A press welder earths its sliding tray through a springy contact, which comes down with the press at every weld and carries 27 MHz current.

- Datum: the underside of the aluminium foot that carries the contact, midway between its two 4.5 mm holes, 40 mm either side. The foot is 115 mm wide and reaches 19 mm forward and 15 mm back.
- M4 screws through these holes draw up a clamp bar, 12 mm wide and 6 mm thick, from inside the contact.
- Tray: flat bare aluminium. With the press shut and the foot at its highest setting, it is 57 mm below the datum. The operator then lowers the foot until the contact is squeezed by about 5 mm.
- The live platen's front face is 63 mm behind the datum. Keep at least 20 mm of air, squeezed or not.
- 250 squeezes an hour, indoors.
- One per machine, 200 a year.

Copper conducts best but would soon stay flat, so I split the work. Phosphor bronze strip makes the spring, and 25 µm of copper plating carries the current, which at 27 MHz runs about 13 µm deep.

The strip is 0.3 mm thick and 122 mm wide, laser cut and rolled to an oval 72 mm deep and 58 mm high. That height just reaches the tray with the foot at its highest. At rest the oval stays 27 mm from the platen.

Taken as a round ring, a 5 mm squeeze gives 1.07 x 110,000 x 0.3 x 5 / 28.85² = 212 N/mm². Strip of twice the thickness would double that.

Only one end is clamped, by two 4.5 mm holes in the flat top. The other stops 3 mm short of it, right under the foot, and the squeeze presses it home there. Current can then rise through both sides of the oval.

The part in OpenSCAD (millimetres):

```openscad
// Earth loop. A strip bent into an oval that closes under the foot; its top is z = 0.

$fn = 240;

CLEAR_4 = 4.5;
LOOP_W = 122;
LOOP_D = 72;
LOOP_H = 58;
LOOP_SCREW_X = 40;
FOIL_T = 0.3;
eps = 0.01;

r = (LOOP_H - FOIL_T) / 2;
flat = (LOOP_D - LOOP_H) / 2;
top = -FOIL_T / 2;

function arc(c, r, start, size) =
    let (n = ceil(size * $fn / 360))
    [for (i = [0 : n]) let (a = start + size * i / n) c + r * [cos(a), sin(a)]];

// One skin of the strip, from the open end of the top flat round to the free end
function skin(r_skin) = concat(
    [[flat, top - r + r_skin]],
    arc([-flat, top - r], r_skin, 90, 180),
    arc([flat, top - r], r_skin, -90, 174)
);

function reversed(pts) = [for (i = [len(pts) - 1 : -1 : 0]) pts[i]];

module strip_profile() {
    polygon(concat(skin(r + FOIL_T / 2), reversed(skin(r - FOIL_T / 2))));
}

difference() {
    rotate([90, 0, 90])
        linear_extrude(LOOP_W, center = true)
            strip_profile();

    for (x = [-LOOP_SCREW_X, LOOP_SCREW_X])
        translate([x, 0, -FOIL_T - eps])
            cylinder(d = CLEAR_4, h = FOIL_T + 2 * eps);
}
```
